- Where a pump shaft leaves a sealed pod, this part holds the shaft seals and carries the motor's heat into the water.
- Datum: motor face, shaft axis upward.
- Motor: 36 mm can, 13 mm pilot 4 mm high, two M3 holes 25 mm apart, 3.175 mm shaft.
- Seals: two lip seals, 10 mm outside and 4 mm high each, fitted from the wet end.
- Pod lid: from 8.5 to 12.7 mm up round its 16.3 mm hole. Below it a 19.2 mm recess takes a 16 × 2 mm O-ring, with its roof at 9.8 mm and its rim, 23.2 mm wide, hanging down to 7 mm.
- Two lid bosses for 2.9 mm screws, 24 mm either side of the axis, end 3 mm above the motor face.
- Heat: about 5.5 W on average, into pool water at up to 30 °C.
- Chlorinated water at 3 m depth.
- 120,000 a year.

Some 5.5 W have to leave a closed pod, which rules out plastic. Die-cast A380 conducts well and suits 120,000 a year; epoxy paint keeps the chlorine off it.

A flange 3 mm thick and as wide as the can takes the heat from the motor's face. Two ears reach the lid's bosses. The boss rises to 17 mm, so 4.3 mm of it stands in the water above the lid. At an estimated 6 K/W the can runs about 33 K over the pool, which wants a test.

The boss is about 16 mm wide in the recess, which squeezes the O-ring by a fifth. A step at 7.2 mm supports the ring from below.

Screw holes, pilot seat and bore are cored with draft. Lip seals need a true round seat, so the top 8 mm is cast undersize and reamed to 10 mm, with a lead-in. The die parts under the flange, so no line crosses a seal.

The model, in CadQuery:

```python
"""Seal collar. Of aluminium, as it is the motor's heat sink: the can is screwed to its flange on heat paste, and its boss stands in the water that enters the pump.
Can to water is about 6 K/W, so at half duty a can runs near 60 C and the pod's air near 40 C in a pool of 28 C."""

import math
import cadquery as cq

SIDES = (1, -1)
CLEAR_D = 3.3
POD_Z1 = 96.5
MOTOR_D = 36
MOTOR_Z = 88
MOTOR_PILOT = 13
MOTOR_HOLES = 25
SHAFT_D = 3.175
COLLAR_T = 3
COLLAR_D = 16
COLLAR_H = 17
COLLAR_EARS = 24
LIP_SEAL_D = 10
LIP_SEAL_H = 4


def slope(degrees):
    return math.tan(math.radians(degrees))


def post(u, v, d, root, tip, draft):
    """A boss or core pin of diameter d at its tip, which widens by the draft toward its root."""
    length = abs(tip - root)
    return cq.Solid.makeCone(
        d / 2 + length * slope(draft), d / 2, length,
        cq.Vector(u, v, root), cq.Vector(0, 0, math.copysign(1, tip - root)),
    )


def collar_casting():
    step = POD_Z1 - MOTOR_Z - 1.3
    holes = [(s * COLLAR_EARS, 0) for s in SIDES] + [(0, s * MOTOR_HOLES / 2) for s in SIDES]
    ear_r = 9 / 2
    neck = math.sqrt((MOTOR_D / 2) ** 2 - ear_r**2)  # where the ears meet the round flange
    casting = (
        cq.Workplane("XY")
        .moveTo(neck, -ear_r)
        .lineTo(COLLAR_EARS, -ear_r)
        .threePointArc((COLLAR_EARS + ear_r, 0), (COLLAR_EARS, ear_r))
        .lineTo(neck, ear_r)
        .threePointArc((0, MOTOR_D / 2), (-neck, ear_r))
        .lineTo(-COLLAR_EARS, ear_r)
        .threePointArc((-COLLAR_EARS - ear_r, 0), (-COLLAR_EARS, -ear_r))
        .lineTo(-neck, -ear_r)
        .threePointArc((0, -MOTOR_D / 2), (neck, -ear_r))
        .close()
        .extrude(COLLAR_T, taper=3)
        .union(post(0, 0, COLLAR_D + 2.6, COLLAR_T, step, 2))
        .union(post(0, 0, COLLAR_D - 0.4, step, COLLAR_H, 1.5))
        .faces(">Z").edges().chamfer(0.6)
    )
    # cored: screw holes, the seat of the motor's pilot, and the bore with stock for the reamer
    for x, y in holes:
        casting = casting.cut(post(x, y, CLEAR_D, COLLAR_T, 0, 5))
    return (
        casting
        .cut(post(0, 0, MOTOR_PILOT - 0.1, 0, 5.6, 4))
        .cut(post(0, 0, SHAFT_D + 1, COLLAR_H, 5, 3))
        .cut(post(0, 0, LIP_SEAL_D - 1.6, COLLAR_H, COLLAR_H - 2 * LIP_SEAL_H, 3.5))
    )


seat = COLLAR_H - 2 * LIP_SEAL_H
# seat of the two lip seals: drilled, reamed and countersunk
r = LIP_SEAL_D / 2
seal_seat = (
    cq.Workplane("XZ")
    .polyline([
        (0, COLLAR_H), (r + 0.5, COLLAR_H), (r, COLLAR_H - 0.5), (r, seat), (r - 0.1, seat),
        (r - 0.1, seat - 0.5), (0, seat - 0.5 - (r - 0.1) * slope(31)),
    ])
    .close()
    .revolve(360, (0, 0, 0), (0, 1, 0))
)
collar = collar_casting().cut(seal_seat)

result = collar
```
